End of a steel bracket that holds a tablet in front of a lobby robot.
- Tablet side: a flat aluminium back, 316 × 209, with VESA 75 threads: four M4, 75 × 75. The screws go in from the bracket's side.
- Bracket side: a steel tube, 25 outside with 2 mm wall, arrives at the middle of the pattern, 34° off square. It must be joined for good.
- Loads: a 50 N touch up to 139 mm to one side of the middle; a leaning visitor's 200 N downwards on the top edge, 105 mm above the middle, with the tablet leaning back 16°.
- Indoors, visible from behind.
- 100 a year.

Plate and tube have to become one piece, so the plate is weldable S235, cut by laser, welded to the tube and powder coated with it.

A square of 95 mm puts the 4.5 mm holes 10 mm from the edges, and the screws stay well clear of the slanted tube, whose footprint is about 30 mm long. The corners are rounded to 8 mm because hands reach behind the tablet. There is a 14 mm hole in the middle.

Thickness: a touch at the side gives 50 N × 139 mm = 7 N m, or 93 N on each pair of screws, and the push itself adds 25 N on the nearer pair: 118 N. Over the 25 mm from screw to tube that is 2950 N mm. The tube holds only the middle of the plate, so count a strip no wider than the tube: 25 × 3²/6 = 37.5 mm³, bent to 79 MPa, a third of S235's yield. A visitor leaning on the middle of the edge gives less, about 3 N m, because the top edge lies almost above the plate. So 3 mm is ample for strength. It also suits the weld to a 2 mm tube, where thinner sheet would warp more.

The model, in FreeCAD:

```python
"""VESA plate."""

import FreeCAD as App
import Part
from FreeCAD import Vector

BOTH = (1, -1)
CLEAR = {2: 2.4, 2.5: 2.9, 3: 3.4, 4: 4.5, 5: 5.5, 6: 6.6}
VESA = 75
VESA_PLATE = (95, 95, 3)


def four(x, y):
    return [(i * x, j * y) for i in BOTH for j in BOTH]


def on_top(z, points):
    return [Vector(x, y, z) for x, y in points]


def holes(shape, places, d, depth):
    """Holes from each place along -z."""
    return shape.cut([Part.makeCylinder(d / 2, depth, place, Vector(0, 0, -1)) for place in places])


def rounded(width, height, thickness, corner):
    box = Part.makeBox(width, height, thickness, Vector(-width / 2, -height / 2, 0))
    upright = [e for e in box.Edges if e.BoundBox.ZLength > thickness / 2]
    return box.makeFillet(corner, upright)


p = rounded(*VESA_PLATE, 8)
p = holes(p, [Vector(0, 0, VESA_PLATE[2])], 14, VESA_PLATE[2])
p = holes(p, on_top(VESA_PLATE[2], four(VESA / 2, VESA / 2)), CLEAR[4], VESA_PLATE[2])  # VESA 75

result = p
Part.show(result)
```
